We need the member that closes the rear of a small indoor rover's frame, once at the lower level and once at the upper: 120 a year.

It lies between two side rails, 20 mm square, whose inner faces are 178 mm apart. Its top and bottom must be level with theirs. Corner brackets sit at both ends, on the front face and on the face toward the other level. Each has an M5 hole 18 mm from the side rail.

At the lower level a plate lies on top and is held by M5 screws 35 mm either side of the middle. A caster under that plate pulls it upward with up to 260 N. Two more screws hold the plate to the side rails, but reckon the whole pull on these two, shared equally.

Track and wheelbase change from order to order, so fixing places may move. Indoor use, dry.

The length is the gap, 178 mm, and the height is the side rails' 20 mm. What remains open is the section. A plain bar would need holes drilled and tapped on several faces, and new positions for each order. A slotted extrusion takes an M5 nut anywhere along any face, so one saw cut finishes the part.

I take 20 × 20 mm profile in 6063-T6, bought anodised, with a 6 mm slot in each face. The slot is 6 mm deep and its lips are 2 mm thick.

Each screw pulls 130 N at 54 mm from the end, which gives 7,020 N mm. The four 4 mm corner blocks alone, 8 mm off the axis, have 4 × 16 × 8² = 4,100 mm⁴. The stress is 7,020 × 10 / 4,100 = 17 N/mm², which is low for this alloy. The 4.2 mm centre bore comes with the profile and stays untapped.

The part in CadQuery (millimetres):

```python
"""Tail rail, stood on end: z runs along its length, and the origin is in the middle of one end."""

import cadquery as cq

RAIL = 20
SLOT_W, SLOT_LIP, SLOT_ROOM, SLOT_DEPTH = 6, 2, 12, 6
RAIL_BORE, RAIL_CORNER, RAIL_EDGE = 4.2, 1, 0.4
LONG_X = 99
TAIL_L = 2 * LONG_X - RAIL


def corners(body, where):
    return body.edges("|Z").filter(lambda e: where(e.Center().x, e.Center().y))


def rail(length):
    face, neck, room = RAIL / 2, SLOT_W / 2, SLOT_ROOM / 2
    floor = face - SLOT_DEPTH
    half = [(floor, neck), (floor + room - neck, room), (face - SLOT_LIP, room), (face - SLOT_LIP, neck), (face, neck)]
    slot = cq.Workplane("XY").polyline([(x, -y) for x, y in half] + half[::-1]).close().extrude(length)

    body = cq.Workplane("XY").rect(RAIL, RAIL).extrude(length).edges("|Z").fillet(RAIL_CORNER)
    for angle in (0, 90, 180, 270):
        body = body.cut(slot.rotate((0, 0, 0), (0, 0, 1), angle))
    body = corners(body, lambda x, y: min(abs(x), abs(y)) < room + 0.1).fillet(RAIL_EDGE)
    return body.faces(">Z").workplane(origin=(0, 0, length)).hole(RAIL_BORE)


result = rail(TAIL_L)
```
